One fixed shaft carries both wheels of a 445 g soccer robot. It is bonded into the frame and doesn't turn. Distances are from the robot's middle, alike on both sides.

- Frame walls: 5.02 mm holes, from 22 to 25. The frame's width may vary by up to 0.2 a side.
- An E-ring (DIN 6799, size 4, 0.7 thick) outside each wall stops the shaft from shifting.
- Each wheel has two ball bearings with 4 mm bores. The inner one must be stopped at 27.1 on its inner ring; the outer one ends at 34.6.
- A 0.2 mm shim and an E-ring (size 3.2, 0.6 thick) then hold the wheel.
- The tyre's middle is at 31.8. A drop on one wheel is taken as 640 N there.
- Width limit of the class: 37.5.
- 300 a year.

Bending beside the frame decides this part. The body is 5 mm through the walls, but the groove for the inner E-ring, from 25.15 to 25.9, leaves 4 mm. There the drop gives 640 × 6.65 / 6.28 = 680 MPa. Annealed stainless would stay bent, so I use 420, hardened to a yield of about 1,200 MPa.

At 27.1 the shaft steps down to 4 mm, and that shoulder stops the inner bearing. Between groove and shoulder stands a land of 1.2 mm. The outer groove starts at 34.8, right after the shim, and leaves 3.2 mm, where there is hardly any bending. Both grooves are 0.05 wider than their rings.

The shaft is 73 mm long. That leaves about 1 mm of metal beyond the outer groove and keeps the ends 1 mm inside the limit. Each end is turned and grooved close to the collet, then the whole is hardened, and body and journals are ground. Chamfers lead the bearings on.

The model, in build123d:

```python
"""Axle."""

from build123d import *

FRAME_W = 50
SIDE_X = FRAME_W / 2
WHEEL_FACE_X = 35.3
RECESS_DEPTH = 1.3
LEAD_IN = 0.3
AXLE_D = 5
JOURNAL_D = 4
AXLE_L = 73
FLANGE_T = 0.6
SHIM_T = 0.2
INNER_CLIP, OUTER_CLIP = (4, 9, 0.7), (3.2, 7, 0.6)  # DIN 6799 E-rings: groove, outside diameter, thickness
CLIP_PLAY, WALL_PLAY, CLIP_LAND = 0.05, 0.2, 1.2  # in the groove, for the tube's width, and from groove to shoulder
INNER_CLIP_X = SIDE_X + WALL_PLAY
JOURNAL_X = INNER_CLIP_X + INNER_CLIP[2] + CLIP_LAND
SEAT_X = WHEEL_FACE_X - RECESS_DEPTH
OUTER_CLIP_X = SEAT_X + FLANGE_T + SHIM_T
GROOVES = [(x, clip[0], clip[2] + CLIP_PLAY) for x, clip in ((INNER_CLIP_X - CLIP_PLAY, INNER_CLIP), (OUTER_CLIP_X, OUTER_CLIP))]  # x, diameter, width
PITCH = 2.54


def grid(nx, ny, dx=PITCH, dy=PITCH, at=(0, 0)):
    return [(at[0] + (i - (nx - 1) / 2) * dx, at[1] + (j - (ny - 1) / 2) * dy) for i in range(nx) for j in range(ny)]


with BuildPart() as axle:
    Cylinder(JOURNAL_D / 2, AXLE_L)
    chamfer(axle.edges().filter_by(GeomType.CIRCLE), LEAD_IN)
    Cylinder(AXLE_D / 2, 2 * JOURNAL_X)
    chamfer(axle.edges().filter_by(GeomType.CIRCLE).group_by(SortBy.RADIUS)[-1], LEAD_IN / 2)
    with BuildSketch(Plane.XZ):
        for x, d, wide in GROOVES:
            with Locations(*grid(1, 2, dy=2 * x + wide, at=(AXLE_D / 2, 0))):
                Rectangle(AXLE_D - d, wide)
    revolve(axis=Axis.Z, mode=Mode.SUBTRACT)

result = axle.part
```
